- Job: the windscreen of a toy race car, between the bonnet and an open cockpit with a driver figure.
- Datum: x from the car's centre line, y forward from the middle of the wheelbase, z from the floor.
- It sits on a crowned bonnet, which ends at the open cockpit at y 16.5, out to x ±24. The bonnet's curve is drawn from y 10, where it is 69 high in the middle, 67.3 at x 17 and 64.3 at x 28. At y 36 it is 68.5, then 66.3 at x 16 and 62.8 at x 27.
- The bonnet has two 3.0 mm holes at x ±13, y 24.
- A raised bonnet panel starts at y 42 on the centre line.
- A 3.4 mm knob stands on the bonnet at x ±14.6, y 38.6.
- The driver's helmet reaches forward to y 6.9 at z 80. Stay 3 mm clear.
- A child may lean on it with 150 N.
- It should look glazed and match the car's metallic body.
- 100,000 a year.

The screen only has to look like glass, so it is moulded in ABS and metallised like the body.

It is a crowned skin 1.8 mm thick that rises toward the driver to about z 75. Its rear edge runs straight at y 17, well clear of the helmet. Three panes are sunk 0.4 mm into the top, which draws the frame without separate glazing and leaves 1.4 mm of wall, or about 1.25 mm square to the skin at the steep outer ends.

The underside is trimmed to the bonnet's own curve with a gap of 0.05 mm, so the front edge sits down closely. Two posts, 3.8 mm across at their feet, reach the bonnet under the skin, and 2.8 mm pegs go on through the 3.0 mm holes, where glue holds them. Solid posts of 4.4 mm would be over twice as thick as the skin and leave sink marks in the bright top. So a 1.6 mm hole runs from below through peg and post and ends 1.8 mm under the top. That leaves a wall of 1.1 mm round it in the post, about 60% of the skin's thickness, and 0.6 mm in the peg. The posts stand under the frame, clear of the thinner panes.

At y 30 the skin stands only about 1 mm above the bonnet. A leaning hand bends it that far, and then the bonnet takes the load. Toward the rear edge the gap grows to about 3.6 mm; whether the skin survives a hand there, just before the rib, is to be tested.

The skin ends over the bonnet, with a 1 mm rib along its rear edge down to it. Rear corners that reached on to y 6.5 would stand 10 mm past the bonnet, over the open cockpit. 150 N at y 10 would act 6.5 mm beyond the bonnet's edge, on a strip about 15 mm wide and 1.6 mm thick: 150 × 6.5 / (15 × 1.6² / 6) = about 150 MPa, and ABS yields near 40. On the rib the same load only presses: over 15 mm of its length, 150 / (15 × 1) = 10 MPa.

CAD program (build123d, mm):

```python
"""Windscreen."""

import math
from build123d import *

WHEEL_D = 70
SEAM = WHEEL_D / 2  # height from which the cutters are drawn up
DRAFT, RIB_DRAFT = 1.5, 0.6  # degrees
HOOD_ROWS = [(10, [(0, 69), (17, 67.3), (28, 64.3), (33.5, 59.5)]),
             (36, [(0, 68.5), (16, 66.3), (27, 62.8), (32.5, 58)]),
             (54, [(0, 65.3), (15, 63), (25, 59.8), (30.5, 56)]),
             (70, [(0, 60), (14, 58.3), (23, 56), (28, 53)]),
             (87, [(0, 52.3), (12, 51.4), (20, 49.8), (25, 48)]),
             (107, [(0, 43), (10, 42.6), (17, 41.8), (22, 40.6)])]
SCREEN_PLAN = [(0, 40.5), (9, 38.6), (16.5, 32), (22, 21), (23.4, 17)]  # the rear edge stays over the bonnet
SCREEN_ROWS = [(4, [(0, 78), (12, 75), (21, 69.2), (28, 64.4)]), (16, [(0, 75), (12, 72.8), (21, 69), (28, 64.9)]),
               (28, [(0, 72.3), (12, 70.4), (21, 67.3), (28, 64)]), (43, [(0, 68.9), (12, 67.5), (21, 65), (28, 62.3)])]
PANES = [[(-7, 18.5), (7, 18.5), (13, 29.5), (7, 35.5), (-7, 35.5), (-13, 29.5)], [(13.2, 18.5), (21, 18.5), (20, 21.8), (17, 27)]]
SCREEN_PEG, SCREEN_PEG_D, SCREEN_PEG_BORE = (13, 24), 2.8, 1.6  # the bore runs on through the post, against sink marks
REAR_RIB, SCREEN_FOOT = 1, 64  # thickness of the rib; a height below all of the bonnet's top under the screen


def slope(degrees):
    return math.tan(math.radians(degrees))


def both_sides(half):
    """The whole of a symmetric outline. A point on the middle line stands once."""
    return [(-x, y) for x, y in reversed(half) if x] + list(half)


def inset(points, by):
    """A polygon with its sides moved inward: by one distance, or by one for each side."""
    sides = list(zip(points, points[1:] + points[:1]))
    turn = math.copysign(1, sum(a[0] * b[1] - b[0] * a[1] for a, b in sides))
    normals = [(turn * (a[1] - b[1]) / math.dist(a, b), turn * (b[0] - a[0]) / math.dist(a, b)) for a, b in sides]
    by = by if isinstance(by, list) else [by] * len(points)
    moved = []
    for k, (x, y) in enumerate(points):
        (ax, ay), (bx, by_), a, b = normals[k - 1], normals[k], by[k - 1], by[k]
        det = ax * by_ - ay * bx
        moved.append((x + (a * by_ - b * ay) / det, y + (ax * b - bx * a) / det) if abs(det) > 1e-6 else (x + a * ax, y + a * ay))
    return moved


def contour(points, blend=0.0, smooth=()):
    """A closed wire through points in space. It curves through those listed in smooth; the other corners are blended."""
    points = [Vector(p) for p in points]
    corners = [k for k in range(len(points)) if k not in smooth]
    runs = [(points + points)[a:b + 1] for a, b in zip(corners, corners[1:] + [corners[0] + len(points)])]
    sides = [Edge.make_line(*run) if len(run) == 2 else Edge.make_spline(run) for run in runs]
    if not blend:
        return Wire(sides)
    sides = [side.trim(cut := min(blend / side.length, 0.4), 1 - cut) for side in sides]
    bends = [Edge.make_bezier(a @ 1, run[-1], b @ 0) for a, b, run in zip(sides, sides[1:] + sides[:1], runs)]
    return Wire([edge for pair in zip(sides, bends) for edge in pair])


def peg(x, y, d, z0, z1, draft=RIB_DRAFT):
    """A round boss or core pin, d across at z0, narrowing toward z1."""
    plane = Plane((x, y, z0), x_dir=(1, 0, 0), z_dir=(0, 0, z1 - z0))
    length = abs(z1 - z0)
    return Solid.make_cone(d / 2, d / 2 - length * slope(draft), length, plane) if draft else Solid.make_cylinder(d / 2, length, plane)


def pair(*shapes):
    """Shapes of the right side, and their mirror images."""
    return [*shapes, *(shape.mirror(Plane.YZ) for shape in shapes)]


def lifted(shape, dz):
    return shape.moved(Location((0, 0, dz)))


def flowing(rows, wall=0.0, ruled=False, blend=0.9, foot=25):
    """A symmetric body lofted along y. A section that starts on the middle line is crowned. With wall: the room under it."""
    sections = []
    for k, (y, half) in enumerate(rows):
        near = [other for other in rows[max(k - 1, 0):k + 2] if other[0] != y]
        steep = max(math.hypot(1, (other[1][0][1] - half[0][1]) / (other[0] - y)) for other in near)
        points = both_sides([*half, (half[-1][0] + (half[-1][1] - foot) * slope(DRAFT), foot)])
        points = [(x, y, z - wall * (steep - 1)) for x, z in inset(points, wall)]
        sections.append(contour(points, blend, range(2, len(points) - 2) if half[0][0] == 0 else ()))
    return Solid.make_loft(sections, ruled)


def stamp(plan, blend=0.0):
    """An upright cutter that marks a panel or a line on a top surface."""
    return Solid.extrude(Face(contour([(x, y, SEAM) for x, y in plan], blend)), (0, 0, 60))


dome, outline = flowing(SCREEN_ROWS), both_sides(SCREEN_PLAN)
# all that lies before the rib at the rear edge
before_rib = Solid.make_box(60, 30, 20, Plane((-30, SCREEN_PLAN[-1][1] + REAR_RIB, SCREEN_FOOT - 1), x_dir=(1, 0, 0),
                                              z_dir=(0, slope(RIB_DRAFT), 1)))
with BuildPart() as screen:
    add(Solid.make_loft([contour([(x, y, z) for x, y in inset(outline, (z - SCREEN_FOOT) * slope(RIB_DRAFT))], 0.8, range(1, len(outline) - 1))
                         for z in (SCREEN_FOOT, 80)], ruled=True))
    add(dome, mode=Mode.INTERSECT)
    add([pane - lifted(dome, -0.4) for pane in (stamp(PANES[0], 1), *pair(*(stamp(plan, 0.8) for plan in PANES[1:])))], mode=Mode.SUBTRACT)
    add(lifted(dome, -1.8) & before_rib, mode=Mode.SUBTRACT)
    add(pair(peg(*SCREEN_PEG, SCREEN_PEG_D + 0.8, 64, 75, -DRAFT) & lifted(dome, -1)))
    add(lifted(flowing(HOOD_ROWS), 0.05), mode=Mode.SUBTRACT)
    add(pair(peg(*SCREEN_PEG, SCREEN_PEG_D, 63.5, 68.5, 0)))
    add(pair(peg(*SCREEN_PEG, SCREEN_PEG_BORE, 63, 75, 0) & lifted(dome, -1.8)), mode=Mode.SUBTRACT)

result = screen.part
```
